- Dry box where a crawler's tether meets five cables; depth 10 m, 12 a year.
- Datum: centre of its underside, x rearward, y outboard, in mm.
- Deck below: slot 18 wide from x −28 to 52; holes for M3 at (2, −13.5), (56, −13.5) and (56, 6).
- Through the slot: three M12 × 1.5 glands, 15 across flats, at x −19, 12 and 43.
- Toward −y: two more such glands. A mast covers x 10 to 46 on that side.
- Rearward: the tether's M20 × 1.5 gland, 24 across flats. Gland threads are 8 long.
- Vacuum-test plug M8 × 1.
- Board 89 × 20, centred at (4, 2.5), on 10 mm posts with M3 studs at x −30, −8 and 32, y 0. Board and plugs stand 11.4 high, with leads above.
- Flat lid with a face seal of 2 mm cord and M3 screws at (±56.5, ±14).
- Hoses begin at y 28.

Six glands and a test plug need thick, flat walls with good threads, so the box is milled from solid 6061 and anodised. It measures 122 × 38 × 39 mm.

The floor, the posts and the board with its plugs take 31.4 mm of the height, which leaves 7.6 mm for leads. The tether gland's hexagon, 27.7 mm over corners, just fits the end face above the floor. The room is 100 × 26 mm with 6 mm corners for the cutter. Its side walls are 6 mm thick because the seal's 2.7 mm groove needs 1.65 mm of land on each side. The ends are 11 mm, which holds the lid's screws outside the seal and the full thread of the M20 gland.

The floor is 10 mm thick. It takes the M12 threads right through, and blind holes for the board's posts and the deck screws, so none of these screws opens a leak. The two side glands sit at x −43 and −2, ahead of the mast.

The model, in FreeCAD:

```python
"""Junction box."""

import FreeCAD as App
import Part
from FreeCAD import Vector

WEST = Vector(-1, 0, 0)
NORTH = Vector(0, 1, 0)
SOUTH = Vector(0, -1, 0)
UP = Vector(0, 0, 1)
DOWN = Vector(0, 0, -1)
COARSE = {3: 0.5, 4: 0.7, 5: 0.8, 6: 1, 10: 1.5}
CORD_DEPTH = 1.5
CORD_WIDTH = 2.7
BOX_PORT = 12  # cable penetrator M12 x 1.5, whose hole passes the lead's plug
TETHER_PORT = 20
PLUG = 8
BOX_L = 122
BOX_W = 38
BOX_H = 39
BOX_FLOOR = 10
BOX_ROOM, BOX_ROOM_R, SEAL_LAND = (100, 26), 6, 3
BOX_LID_SCREW = (56.5, 14)
FLOOR_PORTS = {"left": -19, "flood": 12, "camera": 43}  # a spanner goes between them
SIDE_PORTS = {"right": -43, "tilt": -2}  # toward the middle of the deck
SIDE_PORT_Z, TETHER_Z, BOX_PLUG = 17, 25, (-20, 28)
BOX_FIXINGS = ((2, -13.5), (56, -13.5), (56, 6))
BOARD_POSTS = (-30, -8, 32)


def tapped(at, along, m, depth, through=False, pitch=None):
    """The cutter of a tapped hole; a blind one has its drill's point beyond the thread."""
    at = Vector(*at)
    thread = Part.makeCylinder(m / 2, depth, at, along)
    if through:
        return thread
    pitch = pitch or COARSE[m]
    d = round(m - pitch, 1)
    drilled = depth + 1.6 * pitch
    core = Part.makeCylinder(d / 2, drilled, at, along)
    point = Part.makeCone(d / 2, 0, 0.3 * d, at + along * drilled, along)
    return thread.fuse([core, point])


def corners(x, y):
    return [(i * x, j * y) for i in (-1, 1) for j in (-1, 1)]


def oblong(w, h, r, z, height):
    """A block about the Z axis with rounded upright edges, from z up."""
    block = Part.makeBox(w, h, height, Vector(-w / 2, -h / 2, z))
    upright = [e for e in block.Edges if e.BoundBox.ZLength > height / 2]
    return block.makeFillet(r, upright)


def seal_track(w, h, r, z):
    """The groove of a face O-ring about a rounded rectangle, down from z."""
    outer = oblong(w + CORD_WIDTH, h + CORD_WIDTH, r + CORD_WIDTH / 2, z - CORD_DEPTH, CORD_DEPTH)
    inner = oblong(w - CORD_WIDTH, h - CORD_WIDTH, r - CORD_WIDTH / 2, z - CORD_DEPTH, CORD_DEPTH)
    return outer.cut(inner)


BOX_SEAL = (BOX_ROOM[0] + 2 * SEAL_LAND, BOX_ROOM[1] + 2 * SEAL_LAND, BOX_ROOM_R + SEAL_LAND)
BOX_TOP_HOLES = [tapped((x, y, BOX_H), DOWN, 3, 7.5) for x, y in corners(*BOX_LID_SCREW)]
BOX_BOTTOM_HOLES = [tapped((x, 0, 0), UP, BOX_PORT, BOX_FLOOR, True) for x in FLOOR_PORTS.values()]
BOX_BOTTOM_HOLES += [tapped((x, y, 0), UP, 3, 6) for x, y in BOX_FIXINGS]
BOX_SIDE_HOLES = [tapped((x, -BOX_W / 2, SIDE_PORT_Z), NORTH, BOX_PORT, 10.5, pitch=1.5) for x in SIDE_PORTS.values()]
BOX_TETHER_PORT = tapped((BOX_L / 2, 0, TETHER_Z), WEST, TETHER_PORT, 13, True)
BOX_TEST_PORT = tapped((BOX_PLUG[0], BOX_W / 2, BOX_PLUG[1]), SOUTH, PLUG, 6, True)
BOX_SIDE_HOLES += [BOX_TETHER_PORT, BOX_TEST_PORT]
BOX_POST_HOLES = [tapped((x, 0, BOX_FLOOR), DOWN, 3, 7) for x in BOARD_POSTS]

box = oblong(BOX_L, BOX_W, 3, 0, BOX_H)
box = box.cut(oblong(*BOX_ROOM, BOX_ROOM_R, BOX_FLOOR, BOX_H))
box = box.cut(seal_track(*BOX_SEAL, BOX_H))
for hole in BOX_TOP_HOLES + BOX_BOTTOM_HOLES + BOX_SIDE_HOLES + BOX_POST_HOLES:
    box = box.cut(hole)

result = box.removeSplitter()
Part.show(result)
```
